Under the platform of a cart lift, this arm turns the rotation of a 40 mm steel tube into a rise. It is fixed to the tube for good and carries a 16 mm pin whose axis is parallel to the tube's and 60 mm from it. The arm swings from 30° below level to 30° above.

The pin is held in this arm only and overhangs to one side. A link runs on it, with its middle 7.5 mm from the arm's face. When the vehicle brakes with a cart loaded off centre, one link can press with 6 kN. The pin must not turn or loosen in the arm. All four arms in a vehicle have to bring their pins to the same height, although they are joined to their tubes with some distortion. 1,200 a year.

The overhung pin sets the thickness. At 15 mm, the eye's chamfers leave 14 mm of bearing, and 6 kN acting 8 mm outside it gives a peak pressure of about 200 MPa at the eye's mouth. An 8 mm plate would see about 580, beyond the yield of S355, and the pin would work loose.

The arm is laser-cut from 15 mm S355. Its outline tapers from a 29 mm radius round the tube to 15 mm round the pin, following the bending moment. At the tube's edge, 6 kN × 40 mm gives only about 38 MPa.

The tube's hole is 40.3 mm, so the arm slides on freely and is welded round. Welding shifts it, so the pin's eye is laser-cut at only 13 mm; the model shows it finished. After welding it is bored in its true place and then reamed to 16 mm, which brings the pins into line. A reamer alone would follow the shifted hole. The pin is a press fit, and a 0.5 mm chamfer, cut on both faces after boring, leads it in and takes off the burr. Until then both faces are alike, so one cut part serves on either side.

The model, in CadQuery:

```python
"""Lift arm."""

import math
import cadquery as cq

PLATE_T = 15
ARM = 60
TUBE_D = 40
ARM_HUB = 58
EYE = 30
PIN = 16
LEAD_IN = 0.5


def polar(r, angle):
    return (r * math.cos(math.radians(angle)), r * math.sin(math.radians(angle)))


def lever(length, big, small):
    """Two round ends joined by their tangents, along +x."""
    a = math.degrees(math.acos((big - small) / length))
    (x0, y0), (x1, y1) = polar(big, a), polar(small, a)
    return (
        cq.Workplane("XY")
        .moveTo(x0, y0)
        .threePointArc((-big, 0), (x0, -y0))
        .lineTo(length + x1, -y1)
        .threePointArc((length + small, 0), (length + x1, y1))
        .close()
    )


t = PLATE_T

arm = (
    lever(ARM, ARM_HUB / 2, EYE / 2)
    .extrude(t)
    .faces(">Z")
    .workplane(origin=(0, 0, 0))
    .hole(TUBE_D + 0.3)
    .pushPoints([(ARM, 0)])
    .hole(PIN)
)

# lead-in on both faces of the pin hole
arm = arm.edges(cq.selectors.RadiusNthSelector(0)).chamfer(LEAD_IN)

result = arm
```
